Needed: 800 a year of the outer half of a belt pulley housing that is split through its shaft. Measure from the shaft's axis and the split plane.

- The inner half is 52 mm square, with M5 threads 14 deep at ±21 / ±21, and two 3 mm dowels at ±21 across, 15 above the axis, standing out 5 mm.
- Two bearings, 19 in diameter, share their seats with the inner half. Their 22 x 1.5 flanges lie inboard, with outer faces 32.8 apart; the bearings end 41.8 apart.
- The pulley between them is 42 in diameter and 25 wide.
- The 400 at the idler end carry no motors. On each side of the 400 at the driven end a motor carrier centres in a 24 mm recess with a 3 mm spigot, and has two M4 screws 24.5 from the split, at ±7.3, entering 8 mm. It passes 0.95 N m.
- The belt pulls away from this half.
- Leads pass 28 mm above the axis.

Half of each bearing seat lies in this piece, and the seats must come out round. I mill it from 6061 bar and bore it together with its inner half. The dowel holes are 3.03 mm, so it slips off and returns to the same place.

It is 52 mm square and 36 long. For the first 12.5 mm the pocket is 33 wide, because the bearing flanges reach 11 mm from the axis. Beyond that it narrows to 26.6, which leaves 0.8 mm on each side of the pulley. The narrowing makes room for scallops at the four corners, so M5 x 25 screws seat 14 mm from the split. A wall of 1.5 to 2.2 mm remains between pocket and scallop, which is enough because the belt does not load this half.

The M4 holes run through to the pocket, 12.7 mm. The end also has a shallow round recess, and the top four fine lines.

The part in CadQuery (millimetres):

```python
"""End cap."""

import cadquery as cq

LEAD_IN = 0.5
BLOCK_L, BLOCK_S = 36, 52
POCKET_W, POCKET_H, POCKET_L, POCKET_R = 33, 45, 30, 5.5
CAP_POCKET_L, CAP_POCKET_W = 12.5, 26.6  # the cap's pocket narrows between its scallops
PILOT_D, PILOT_DEEP = 24, 5
SIDE_HOLE_X, SIDE_HOLE_Z = 24.5, 7.3  # M4, for a motor carrier; far enough out for a straight key to pass the motor's gearbox
DOWEL_D = 3
DOWEL_Y = 21
DOWEL_Z = 15
DOWEL_DEEP = 6
DOWEL_SLIP = 0.03  # the pins are tight in the inner half; the cap's holes are reamed so much larger
EDGE_BREAK = 0.3
CAP_BOLT = 21
SCALLOP_X, SCALLOP, SCALLOP_R = 14, 11, 5.5
BADGE_D, BADGE_DEEP = 16, 1
LINES_Y, LINE_DEEP = (-8.4, -2.8, 2.8, 8.4), 0.35  # vee lines along the top
BEARING_D = 19
CLEAR = {3: 3.4, 4: 4.5, 5: 5.5}
SIDES = (-1, 1)

CORNER_BOLTS = [(a * CAP_BOLT, b * CAP_BOLT) for a in SIDES for b in SIDES]
DOWELS = [(s * DOWEL_Y, DOWEL_Z) for s in SIDES]


def pocket(width, length):
    """A pocket with rounded corners, from the joint face inwards."""
    return cq.Workplane("YZ").rect(width, POCKET_H).extrude(length).edges("|X").fillet(POCKET_R)


# half bearing seat and pilot, with their lead-ins
seat_r, pilot_r = BEARING_D / 2, PILOT_D / 2
outside = BLOCK_S / 2
pilot_floor = outside - PILOT_DEEP
seat = (
    cq.Workplane("XY")
    .polyline([
        (0, 0),
        (-seat_r, 0),
        (-seat_r, pilot_floor - EDGE_BREAK),
        (-seat_r - EDGE_BREAK, pilot_floor),
        (-pilot_r, pilot_floor),
        (-pilot_r, outside - LEAD_IN),
        (-pilot_r - LEAD_IN, outside),
        (0, outside),
    ])
    .close()
    .revolve(360, (0, 0), (0, 1))
)

scallops = (
    cq.Workplane("YZ", origin=(SCALLOP_X, 0, 0))
    .rarray(BLOCK_S, BLOCK_S, 2, 2)
    .rect(2 * SCALLOP, 2 * SCALLOP)
    .extrude(BLOCK_L - SCALLOP_X)
    .edges("|X")
    .fillet(SCALLOP_R)
)

cap = (
    cq.Workplane("XY")
    .box(BLOCK_L, BLOCK_S, BLOCK_S, centered=(False, True, True))
    .faces("<X or >X")
    .edges()
    .chamfer(EDGE_BREAK)
    .cut(pocket(POCKET_W, CAP_POCKET_L))
    .cut(seat)
    .cut(seat.mirror("XZ"))
)

# dowel holes
cap = (
    cap.copyWorkplane(cq.Workplane(cq.Plane((0, 0, 0), (0, -1, 0), (-1, 0, 0))))
    .pushPoints(DOWELS)
    .cskHole(DOWEL_D + DOWEL_SLIP, DOWEL_D + 2 * EDGE_BREAK, 90, DOWEL_DEEP)
)

# side holes
for s in SIDES:
    cap = (
        cap.copyWorkplane(cq.Workplane(cq.Plane((0, s * BLOCK_S / 2, 0), (1, 0, 0), (0, s, 0))))
        .pushPoints([(SIDE_HOLE_X, t * SIDE_HOLE_Z) for t in SIDES])
        .cskHole(4, 4 + 2 * 0.3, 90, BLOCK_S / 2 - CAP_POCKET_W / 2)
    )

# lines, narrow pocket, scallops, corner bolts and badge
cap = (
    cap.copyWorkplane(cq.Workplane("YZ"))
    .pushPoints([(y, BLOCK_S / 2) for y in LINES_Y])
    .polygon(4, 2 * LINE_DEEP)
    .cutBlind(BLOCK_L)
    .cut(pocket(CAP_POCKET_W, POCKET_L))
    .cut(scallops)
    .copyWorkplane(cq.Workplane("YZ"))
    .pushPoints(CORNER_BOLTS)
    .circle(CLEAR[5] / 2)
    .cutBlind(SCALLOP_X)
    .copyWorkplane(cq.Workplane("YZ", origin=(BLOCK_L, 0, 0)))
    .circle(BADGE_D / 2)
    .cutBlind(-BADGE_DEEP)
)

result = cap
```
